Design the front of a heated bath's control head, which holds display and keys. 3,000 a year.

Datum: pump axis at the chassis's underside; y rearward, z up, in mm. The chassis's front flange rises from y = -62, leaning back 5.5°, with screw holes at x = ±62, 20 up. A 1.0 steel cover, 165 wide and 138.6 high at its crown, starts behind (y, z) = (-52.5, 3), (-82, 60), (-76, 145). Its roof is an arc of radius 470 that runs out at 8.5° to eaves 131.5 high, rounded to 3. Its front edge needs support, and a 4 mm pin, 6 long, points down from its roof at y = -66. Below the cover, the chassis's sills start behind the same line, 165 wide over both and 12.6 high; its front flange is 158 wide.

The display centres on z = 104 behind a 72 x 28 x 1.5 pane. Keys, from there: 14 round at (-62, 0), 9 wide and 10 high at (55.5, 6.5) and (55.5, -7), the upper one's top and the lower one's foot half-round, 11 round at (55.5, -25.5). Two lamps shine through at (-45, ±6). The keys share a 1.3 mat; switches stand 7.3 off a board with holes on 138 x 56, centred 14 lower.

The bath lid's rear edge, at y = -89.5, z = -8.5, lifts away forward, 37° from vertical. Mains and hot vapour are near.

Mains wiring behind it calls for a flame-rated plastic, and PC-ABS V0 stands more warmth than plain ABS. It is injection moulded with walls mostly 3 mm thick.

The face leans back 5.5°, parallel to the chassis's flange. The mould opens square to it, so window, key holes and screw bosses all release in one pull. Only the 5 mm hole for the cover's pin runs across the pull, and it is drilled afterwards in a tongue under the roof.

A 0.25 mm recess takes a printed foil. The pane lies below it, on a ledge 1.25 mm thick round the 64 x 21 mm window. Key holes have 0.5 mm of clearance all round. The bosses set the board 11.9 mm behind the face: 3 wall, 1.3 mat, 0.3 gap and 7.3 switch.

Below, the chin slopes from y = -71 at its foot to -102.9 at z = 19 in the middle. The lid's rear edge passes that point 9.6 mm lower. A lip reaching 5 mm behind the seam carries the cover's edge.

The model, in build123d:

```python
"""Bezel."""

from math import cos, radians, sin, tan
from build123d import *

PANEL_T, FRAME_T, PLATE_T = 1.0, 1.2, 1.5  # sheet gauges; the inside bend radius is one thickness
WALL, RIB, DRAFT = 3.0, 2.5, 1.0  # mouldings
WALL_R = WALL / 2
BOSS_R = WALL / 4
BOSS_D = 7.5
PILOT_D = 2.8
DECK_Z = 432
PUMP_Y, GASKET_T, GASKET_SQUEEZE = 283, 1.5, 0.5
RISER_H = 15
PLATE_Z = DECK_Z + GASKET_T - GASKET_SQUEEZE + PLATE_T
HEAD_Z = PLATE_Z + RISER_H
HEAD_W, HEAD_H, ROOF_SLOPE, ROOF_R, EAVE_R = 165, 131.5, 8.5, 470, 3
SEAM = [(-52.5, 3), (-82, 60), (-76, 145)]
SILL_H = 12.6
CHASSIS_FRONT = -62
FACE_Y, FACE_Z, FACE_LEAN, SMILE_Z, CHIN_Y = -94.7, 104, 5.5, (52, 19), -71
CHIN_END, CHIN_T = CHASSIS_FRONT - 0.3, 2.4  # where the bezel's floor ends
FACE = Plane((0, FACE_Y, FACE_Z), (1, 0, 0), (0, -cos(radians(FACE_LEAN)), sin(radians(FACE_LEAN))))
CROWN_Z = HEAD_H + HEAD_W / 2 * tan(radians(ROOF_SLOPE)) - ROOF_R * (1 / cos(radians(ROOF_SLOPE)) - 1)
ROOF_PIN, ROOF_PIN_HOLE = Pos(0, -66, CROWN_Z - PANEL_T), 5
BULKHEAD = Plane((0, CHASSIS_FRONT, 0), FACE.x_dir, FACE.z_dir)
WINDOW, PANE, FOIL_T, FOIL_W, FOIL_TOP, FOIL_LOW = (64, 21), (72, 28, 1.5), 0.25, 154, (19.5, 26), (-55, -83.5)
POWER_KEY, UP_KEY, DOWN_KEY, SCROLL_KEY = (-62, 0), (55.5, 6.5), (55.5, -7), (55.5, -25.5)
LAMPS = [(-45, 6), (-45, -6)]
MAT_T = 1.3
KEY_GAP = 0.3
SWITCH_H = 7.3
CONTROL_HOLES = (138, 56)
CONTROL_V = -14
CONTROL_DEPTH = WALL + MAT_T + KEY_GAP + SWITCH_H
POST_L = 136
MOTOR_SHAFT_L = 40
SHAFT_BORE_L = 21
SHAFT_L = 127
CASING_Z = PLATE_Z - PLATE_T - POST_L - WALL
MOTOR_Z = HEAD_Z + FRAME_T
IMPELLER_Z = MOTOR_Z - MOTOR_SHAFT_L + SHAFT_BORE_L - SHAFT_L  # the motor's shaft bottoms in its socket
RIGHT = (1, 0, 0)
ABOVE = (Align.CENTER, Align.CENTER, Align.MIN)
CUT, SIDES = Mode.SUBTRACT, (-1, 1)
PLATE, HEAD, MOTOR, CASING, IMPELLER = (Pos(0, PUMP_Y, z) for z in (PLATE_Z, HEAD_Z, MOTOR_Z, CASING_Z, IMPELLER_Z))
FLIP = Rot(180, 0, 0)
BEZEL_SCREWS = [HEAD * BULKHEAD.location * Pos(s * 62, 20, -FRAME_T) * FLIP for s in SIDES]


def pierce(place, seats, d):
    """Holes under the seats, in the piece that stands at place."""
    with Locations([place.inverse() * seat for seat in seats]):
        Cylinder(d / 2, 12, mode=CUT)


def bowed(half_width, sections, inset):
    """A body that swells from a side section (y, z) to a middle one and back."""
    with BuildPart() as body:
        for x, corners in ((-half_width, sections[0]), (0, sections[1]), (half_width, sections[0])):
            with BuildSketch(Plane.YZ.offset(x)):
                Polygon(*corners, align=None)
                if inset:
                    offset(amount=-inset, kind=Kind.INTERSECTION)
        loft()
    return body.part


def roof(low, inset=0.0):
    """The head's front view: its corners from right to left, and their radii."""
    x, rise = HEAD_W / 2 - inset, tan(radians(ROOF_SLOPE))
    ridge = HEAD_H + HEAD_W / 2 * rise - inset / cos(radians(ROOF_SLOPE))
    eave = max(EAVE_R - inset, 2)
    return [(x, low), (x, ridge - x * rise), (0, ridge), (-x, ridge - x * rise), (-x, low)], [eave, ROOF_R - inset, eave]


def head_prism(*stations, floor=None):
    """The head's front view, lofted between two (y, inset) stations; floor gives its lower edge at each y."""
    with BuildPart() as prism:
        for y, inset in stations:
            corners, radii = roof(floor(y) if floor else inset, inset)
            with BuildSketch(Plane.XZ.offset(-y)):
                with BuildLine():
                    FilletPolyline(corners, radius=radii)
                    Line(corners[-1], corners[0])
                make_face()
        loft(ruled=True)
    return prism.part


def behind_seam(gap=0.0, reach=200):
    """All that lies behind the bezel's seam."""
    seam = [(y + gap, z) for y, z in SEAM]
    with BuildPart() as room:
        with BuildSketch(Plane.YZ):
            Polygon((seam[0][0], -reach), (reach, -reach), (reach, reach), (seam[-1][0], reach), *seam[::-1], align=None)
        extrude(amount=reach, both=True)
    return room.part


def bezel_body(inset=0.0, floor=None):
    """The bezel's outside, or with an inset the room in it."""
    face_y = lambda z: FACE_Y + (z - FACE_Z) * tan(radians(FACE_LEAN))
    sections = [[(face_y(150), 150), (face_y(z), z), (2 * CHIN_Y - face_y(z), -z), (0, -z), (0, 150)] for z in SMILE_Z]
    slope, seam = tan(radians(0.75)), SEAM[0][0]
    with BuildPart() as body:
        add(head_prism((seam + 10, inset - 10 * slope), (seam - 60, inset + 60 * slope), floor=floor))
        add(bowed(HEAD_W / 2 + 0.5, sections, inset), mode=Mode.INTERSECT)
        if not inset:
            front = body.faces().filter_by(lambda f: f.normal_at().Y < -0.3)
            fillet(front.edges().filter_by(lambda e: e.center().Z > SMILE_Z[1] + 1), 2)
    return body.part


def key_outlines(grow=0.0):
    for place, d in ((POWER_KEY, 14), (SCROLL_KEY, 11)):
        with Locations(place):
            Circle(d / 2 + grow)
    with Locations(Location(UP_KEY, 0), Location(DOWN_KEY, 180)):
        with Locations((0, 0.5)):
            Circle(4.5 + grow)
            Rectangle(9 + 2 * grow, 5.5 + grow, align=(Align.CENTER, Align.MAX))


def foil_outline(grow=0.0):
    x, top, low = FOIL_W / 2 + grow, [v + grow for v in FOIL_TOP], [v - grow for v in FOIL_LOW]
    with BuildSketch() as outline:
        with BuildLine():
            ThreePointArc((x, top[0]), (0, top[1]), (-x, top[0]))
            Line((-x, top[0]), (-x, low[0]))
            ThreePointArc((-x, low[0]), (0, low[1]), (x, low[0]))
            Line((x, low[0]), (x, top[0]))
        make_face()
    return outline.sketch


def bezel_moulding():
    bosses = [FACE.location * Pos(0, CONTROL_V, -CONTROL_DEPTH) * p for p in GridLocations(*CONTROL_HOLES, 2, 2)]
    feet = [HEAD.inverse() * seat * Pos(0, 0, -FRAME_T) * FLIP for seat in BEZEL_SCREWS]
    with BuildPart() as room:
        add(bezel_body(WALL, floor=lambda y: CHIN_T + (CHIN_END - y) * tan(radians(FACE_LEAN + DRAFT))))
        fillet(room.edges().filter_by(lambda e: e.center().Y < CHIN_END or e.center().Z < WALL), WALL_R)
        with Locations(bosses + feet):
            Cone(BOSS_D / 2 - 0.25, BOSS_D / 2 + 0.05, 30, align=ABOVE, mode=CUT)
        fillet(room.edges(Select.NEW), BOSS_R)
    with BuildPart() as well:  # the chassis is the floor behind the chin
        add(bezel_body(WALL, floor=lambda y: -1))
        split(bisect_by=Plane.XZ.offset(-CHIN_END), keep=Keep.BOTTOM)
        split(bisect_by=Plane.XY.offset(2 * WALL), keep=Keep.BOTTOM)
    with BuildPart() as lip:  # carries the cover's front edge
        taper = head_prism((SEAM[1][0] - 2, PANEL_T + 0.1), (SEAM[0][0] + 15, PANEL_T + 0.65))
        add(taper.rotate(Axis((0, SEAM[2][0], HEAD_H), RIGHT), -FACE_LEAN))
        add(behind_seam(-1), mode=Mode.INTERSECT)
        add(behind_seam(5), mode=CUT)
        split(bisect_by=Plane.XY.offset(SILL_H + 1))
    with BuildPart() as bezel:
        add(bezel_body())
        add(behind_seam(), mode=CUT)
        add(lip.part)
        add(room.part, mode=CUT)
        add(well.part, mode=CUT)
        with BuildSketch(FACE.offset(-8)), Locations((0, 33.5)):  # a tongue for the roof's pin
            Rectangle(16, RIB + 0.3)
        extrude(amount=24, dir=-FACE.z_dir, taper=DRAFT / 2)
        with BuildSketch(FACE.offset(-FOIL_T)):
            add(foil_outline(0.2))
        extrude(amount=1, mode=CUT)
        with BuildSketch(FACE):
            RectangleRounded(PANE[0] + 0.6, PANE[1] + 0.6, 1)
        extrude(amount=-FOIL_T - PANE[2], mode=CUT)
        with BuildSketch(FACE):
            Rectangle(*WINDOW)
            key_outlines(0.5)
            with Locations(LAMPS):
                Circle(2)
        extrude(amount=-WALL - 0.1, mode=CUT)
        for places, depth in ((bosses, 8.6), (feet, 23)):
            with Locations(places):
                Cone(PILOT_D / 2, PILOT_D / 2 - depth / 100, depth, align=ABOVE, mode=CUT)
    return bezel.part


with BuildPart() as bezel:
    add(bezel_moulding())
    pierce(Location(), [ROOF_PIN], ROOF_PIN_HOLE)

result = bezel.part
```
